- A robot's forearm and hand in one: two of them pinch a 58 g tennis ball between clear cups.
- Datum: elbow axis, on the face of the servo's horn.
- Horn: 22 mm across, pilot 6 mm and 2 mm high, eight M2 threads on a 16 mm circle.
- Hand: centre 108 mm from the elbow. The cup's foot is a 42 mm flat with a round pilot, 32.8 mm wide and 2 mm high, and a 6.8 mm round key 15 mm from the centre toward the elbow. The cup is glued on.
- Loads: 3.6 N m from the elbow in the arm's plane; 17 N sideways at the hand with the shoulder stalled; falls on the hand.
- It should be light, since two arm servos lift it.
- Production: eight a year.

Horn and cup both want a flat face, so the whole part is one flat outline milled from 3 mm plate, with no joint between arm and hand.

The sideways load decides the thickness. Beside the first window two rails of 5 x 3 mm remain, and 17 N at 95 mm gives 1615 / 15 mm³ = 108 MPa. At 2 mm it would be about 240 MPa. 7075-T6 yields near 500 MPa, which leaves a factor above four for falls on the hand.

The bar is 23 mm wide, just wider than the horn, with two windows to save weight. In its own plane it is far stronger. The elbow's 3.6 N m is 33 N at the hand. Beside the second window, 43 mm long, each rail carries half of that and bends by itself: 16.7 N x 21.5 mm / 12.5 mm³ = 29 MPa. The push and pull in the rails, 33 N x 55 mm / 18 mm = 102 N on 15 mm², add 7 MPa, which makes 36 MPa.

The hand is a ring, 68 mm outside and 33 mm inside. The bore centres the cup's pilot, and a 7 mm notch in its edge takes the key, so the cup cannot be glued on turned. Fillets of 8 mm lead the bar into the ring.

The part in CadQuery (millimetres):

```python
"""Forearm."""

import cadquery as cq

FOREARM = 108
CIRCLE, PILOT, SCREW = 16, 6, 2  # Dynamixel DX-117
CLEAR = {2: 2.4, 2.5: 2.9, 3: 3.4}
BAR = 5
CORNER = 3
PLAY = 0.1
FOREARM_T, FOREARM_HALF, RING_OUT, RING_IN = 3, 11.5, 68, 33
CUP_KEY = 7
CUP_KEY_Y = 15


def window(x0, x1, y0, y1):
    """The window that is left of a cell when bars stand on its sides."""
    return (
        cq.Workplane("XY")
        .center((x0 + x1) / 2, (y0 + y1) / 2)
        .rect(x1 - x0 - BAR, y1 - y0 - BAR)
        .extrude(FOREARM_T)
        .edges("|Z")
        .fillet(CORNER)
    )


hand, p = (0, -FOREARM), FOREARM_HALF - 2.5

ring = cq.Workplane("XY").center(*hand).circle(RING_OUT / 2).extrude(FOREARM_T)
neck = cq.selectors.BoxSelector(
    (-FOREARM_HALF - 1, RING_OUT / 2 - FOREARM - 6, 0),
    (FOREARM_HALF + 1, RING_OUT / 2 - FOREARM + 4, FOREARM_T),
)

arm = (
    cq.Workplane("XY")
    .center(0, -FOREARM / 2)
    .slot2D(FOREARM + 2 * FOREARM_HALF, 2 * FOREARM_HALF, 90)
    .extrude(FOREARM_T)
    .union(ring)
    .edges("|Z")
    .edges(neck)
    .fillet(8)
    .cut(window(-p, p, -29, -10))
    .cut(window(-p, p, RING_OUT / 2 - FOREARM - 3, -29))
)

# Holes for a horn: the screws and the pilot
arm = (
    arm.faces(">Z")
    .workplane(origin=(0, 0, 0))
    .polarArray(CIRCLE / 2, 45, 360, 4)
    .hole(CLEAR[SCREW])
    .pushPoints([(0, 0)])
    .hole(PILOT + PLAY)
    .pushPoints([hand])
    .hole(RING_IN)
    .pushPoints([(0, CUP_KEY_Y - FOREARM)])
    .hole(CUP_KEY)
)

result = arm
```
